This part holds the upright crank spindle of a bench vortex mixer, running at 2,500 rpm. Heights are from the base plate's top face, on the spindle's axis.

- **Spindle:** 17 mm steel in two 6203 bearings (40 x 17 x 12 mm). Its collar rests on the upper bearing at 50 mm. A circlip holds the lower bearing's underside at 4 mm, and the shaft ends at 0.9 mm.
- **Base:** 10 mm steel, with four M5 screws from below on a 49 mm circle, rising 10 mm above it.
- **Load:** at worst the crank pulls sideways with 580 N at 109.5 mm, and a counterweight pulls the opposite way with 210 N at 78 mm. Both turn with the spindle.
- **Room:** the motor beside it comes within 32 mm of the axis.

It may reach 65 °C inside the instrument, and drips can get in. We build 1,000 a year.

The crank pulls well above both bearings, so they stand as far apart as the spindle allows, 34 mm between centres. The upper one then takes (580 x 99.5 − 210 x 68) / 34 = about 1,280 N. Closer bearings would take more.

The body is a plain column of 6061 aluminium, 58 mm across and 50 mm high, turned from bar with a seat bored in each end. The upper seat is 12 mm deep. The lower is 16 mm deep, so the circlip and shaft end stay clear of the base. Between them a 35 mm bore leaves a shoulder for each outer ring.

Warm aluminium outgrows steel: over 45 K, a 40 mm seat gains about 0.02 mm on the ring. The seats are therefore bored 0.03 mm tight, the middle of P7, and at that size still grip a full-size ring at 65 °C. At the loose end of P7 a seat is only 0.017 mm tight, and a ring may be 0.011 mm under size: warm, that pair is about 0.014 mm loose, and the turning load would make the ring creep. Both outer rings must therefore be bonded in with bearing retainer as they are pressed home.

Four M5 threads, 11.5 mm deep, take the base screws. At 58 mm diameter they have about 2 mm of metal on either side, and the motor stays 3 mm away.

CAD program (build123d, mm):

```python
"""Spindle housing."""

from collections import namedtuple
from math import cos, radians, sin
from build123d import *

EDGE = 0.5
DRIVE_M = 5
Bearing = namedtuple("Bearing", "bore outside width ring shoulder fit tight")  # its seat is drawn in the middle of the fit's band
B6203 = Bearing(17, 40, 12, 24.4, 35, "P7", 0.03)
RECESS = 4  # of the lower bearing, up from the housing's foot
HOUSING_D = 58
HOUSING_H = 50
HOUSING_PCD = 49
BLOCK_THREAD = 11.5
UP = (Align.CENTER, Align.CENTER, Align.MIN)
FLIP = Rot(180, 0, 0)


def ring_of(diameter, count, start=0):
    """Evenly spaced places on a pitch circle."""
    angles = [radians(start + 360 * i / count) for i in range(count)]
    return [(diameter / 2 * cos(a), diameter / 2 * sin(a)) for a in angles]


HOUSING_SCREWS = ring_of(HOUSING_PCD, 4, 45)
d = HOUSING_D
height = HOUSING_H
bearing = B6203
screws = HOUSING_SCREWS
thread_d = DRIVE_M

with BuildPart() as block:
    Cylinder(d / 2, height, align=UP)
    Hole(bearing.shoulder / 2)
    for place, depth in ((Pos(0, 0, height), bearing.width), (FLIP, RECESS + bearing.width)):
        with Locations(place):
            Hole((bearing.outside - bearing.tight) / 2, depth)
    ends = block.edges().filter_by(GeomType.CIRCLE).group_by(Axis.Z)
    chamfer(ends[0] + ends[-1], EDGE)
    with Locations(*screws):
        Cylinder(thread_d / 2, BLOCK_THREAD, align=UP, mode=Mode.SUBTRACT)

result = block.part
```
